The toy's right side shows a track that never turns. Design its body. Datum: x outward from the toy's centre plane, y rearward from the front mounting boss, z from the floor.

- Chassis bosses, 6.4 across and bored 1.9, end at x = 29.5 (y 0, z 26.5) and x = 34 (y 42.3, z 36).
- A flat cover panel, 1.1 thick, has its outer face at x = 53.3. Its outline is a belt round three circles: radius 15.6 at (-2.7, 22.5), 10.6 at (50.3, 17.5) and 10.6 at (41.8, 44.5).
- Two sprocket discs sit at x = 53.3 on the first two centres and trap the panel. Their spigots are 24.0 and 11.8 across and 3 long.
- The toy's flank reaches x = 31.5, but only above z = 37; below that the chassis wall lies within x = 27 at both bosses. A mudguard starts at y = 77.

Nothing may come lower than 4 above the floor. A hand lifts with 30 N at the outer edge. No fixings in sight. 100,000 a year.

Since nothing moves, band, cleats and mounts can be one ABS moulding. The outline follows the panel's belt line, with 22 cleats 0.8 high, and its lowest point is 4.7 above the floor.

The body is hollow from the inner side, with a band wall of about 1.35. A web 1.2 thick lies right behind the panel, in a recess as deep as the panel.

The lifting hand puts 30 x (53.3 - 29.5) = 714 N·mm on the mounts. Both end in sockets that reach 1.5 over the chassis bosses, so the sockets take the shear. The bending pulls on the two screws, with about 714 / 2 / 3.2 = 112 N each.

In front, a drum of 13.5 radius and a narrower hollow post carry the load inward. The drum's bore also takes the large sprocket's spigot, so that disc hides the front screw. The rear screw sits at the bottom of a deep cup, which the panel covers. A shorter boss takes the small sprocket.

The model, in CadQuery:

```python
"""Right track. Outward is -x here; the front boss lies at y = -66.3, and z = 0 is the floor."""

import math
import cadquery as cq

WALL = 1.5
DRAFT = 1
PIN_DRAFT = 0.5
CLEAR = 2.6
POCKET = 5.2
POD = [(-69, 22.5, 17), (-16, 17.5, 12), (-24.5, 44.5, 12)]
POD_X, POD_WEB, POD_PANEL, POD_RIM = (33, 53.3), 1.2, 1.1, 1.15
CLEATS, CLEAT_X, CLEAT_W, CLEAT_H = 22, (36.5, 50), 3.6, 0.8
DRUM_R, DRUM_X, DRUM_POST = 13.5, 35.5, 9.5
SPROCKETS = {"large": (15.7, 6, 12, 12.1), "small": (11.5, 3.3, 12, 6)}  # radius, hub ring, notches, radius of the bore for the spigot
POD_SCREWS, POD_BOSS = [(-66.3, 26.5, 29.5), (-24, 36, 34)], 6.4  # y, z, and x of the joint face
X = cq.Vector(1, 0, 0)


def tan(degrees):
    return math.tan(math.radians(degrees))


def belt(x, circles, grow=0):
    """The outline of a belt laid round circles (y, z, r), listed anticlockwise."""
    normals = []
    for (a, b, r), (c, d, s) in zip(circles, circles[1:] + circles[:1]):
        normals.append(math.degrees(math.atan2(d - b, c - a) - math.acos((r - s) / math.hypot(c - a, d - b))))

    def on(k, angle):
        a, b, r = circles[k % len(circles)]
        t = math.radians(angle)
        return a + (r + grow) * math.cos(t), b + (r + grow) * math.sin(t)

    sketch = cq.Workplane("YZ", origin=(x, 0, 0)).moveTo(*on(0, normals[-1]))
    for k, leaves in enumerate(normals):
        meets = normals[k - 1]
        sketch = sketch.threePointArc(on(k, meets + (leaves - meets) % 360 / 2), on(k, leaves))
        sketch = sketch.lineTo(*on(k + 1, leaves))
    return sketch.close()


def peg(at, way, d, length, draft=PIN_DRAFT):
    """A round post, d across where it starts, narrowing by draft."""
    if draft:
        return cq.Solid.makeCone(d / 2, d / 2 - length * tan(draft), length, cq.Vector(at), way)
    return cq.Solid.makeCylinder(d / 2, length, cq.Vector(at), way)


(x0, x1), middle = POD_X, sum(POD_X) / 2
web = x1 - POD_PANEL - POD_WEB
(front_y, front_z, _), (rear_y, rear_z, _) = POD[:2]


def crowned(grow=0):
    """The solid band, a little fuller in the middle of its width."""
    sections = [(x0, grow - 0.15), (middle, grow), (x1, grow - 0.15)]
    return cq.Workplane(obj=cq.Solid.makeLoft([belt(x, POD, g).val() for x, g in sections], True))


band = belt(middle, POD).val()
a, b = (x - middle for x in CLEAT_X)
cleats = cq.Workplane()
for k in range(CLEATS):
    point, run = band.positionAt((k + 0.55) / CLEATS), band.tangentAt((k + 0.55) / CLEATS)
    out = run.cross(X)
    cleats = cleats.union(
        cq.Workplane(cq.Plane(point - out * 0.5, X, out))
        .polyline([
            (a, 0.1 - CLEAT_W / 2), (0, -CLEAT_W / 2), (b, 0.1 - CLEAT_W / 2),
            (b, CLEAT_W / 2 - 0.1), (0, CLEAT_W / 2), (a, CLEAT_W / 2 - 0.1),
        ])
        .close()
        .extrude(2, taper=10)
    )

track = (
    crowned()
    .union(crowned(CLEAT_H).intersect(cleats))
    .cut(belt(x0, POD, -1.35).extrude(web - x0, taper=0.6))
    .cut(belt(x1, POD, -POD_RIM).extrude(-POD_PANEL))
)

# the drum inside the front of the band, and its post to the chassis
(screw_y, screw_z, post), (cup_y, cup_z, cup) = POD_SCREWS
notches = (
    cq.Workplane("YZ", origin=(DRUM_X, front_y, front_z))
    .polarArray(DRUM_R - 0.9, 0, 360, 12)
    .rect(2.6, 1.2)
    .extrude(0.5, both=True)
)
track = (
    track
    .union(peg((web, front_y, front_z), -X, 2 * DRUM_R, web - DRUM_X, 0.6))
    .union(peg((DRUM_X, front_y, front_z), -X, 2 * DRUM_POST, DRUM_X - post, DRAFT))
    .cut(peg((x1, front_y, front_z), -X, 2 * SPROCKETS["large"][3], x1 - DRUM_X - WALL))
    .cut(peg((DRUM_X + WALL, front_y, front_z), -X, 2 * DRUM_POST - 2.6, DRUM_X - post, DRAFT))
    .cut(notches)
    .cut(peg((post, screw_y, screw_z), X, CLEAR, WALL, 0))
)

# a hollow post for a screw's head, from its closed end out through the web
length = web - cup + 0.5
track = (
    track
    .union(peg((cup, cup_y, cup_z), X, POCKET + 2 * 1.8, length, -PIN_DRAFT))
    .cut(peg((cup + WALL, cup_y, cup_z), X, POCKET, length + 4, -PIN_DRAFT))
    .cut(peg((cup, cup_y, cup_z), X, CLEAR, WALL, 0))
)

for y, z, x in POD_SCREWS:  # sockets for the chassis' bosses
    track = track.union(peg((x, y, z), -X, POD_BOSS + 2.2, 1.5, 0))
    track = track.cut(peg((x, y, z), -X, POD_BOSS + 0.2, 1.5, -3))

track = (
    track
    .union(peg((web, rear_y, rear_z), -X, 2 * SPROCKETS["small"][3] + 2.6, 2.5, DRAFT))
    .cut(peg((x1, rear_y, rear_z), -X, 2 * SPROCKETS["small"][3], 6))
)

result = track.mirror("YZ")
```
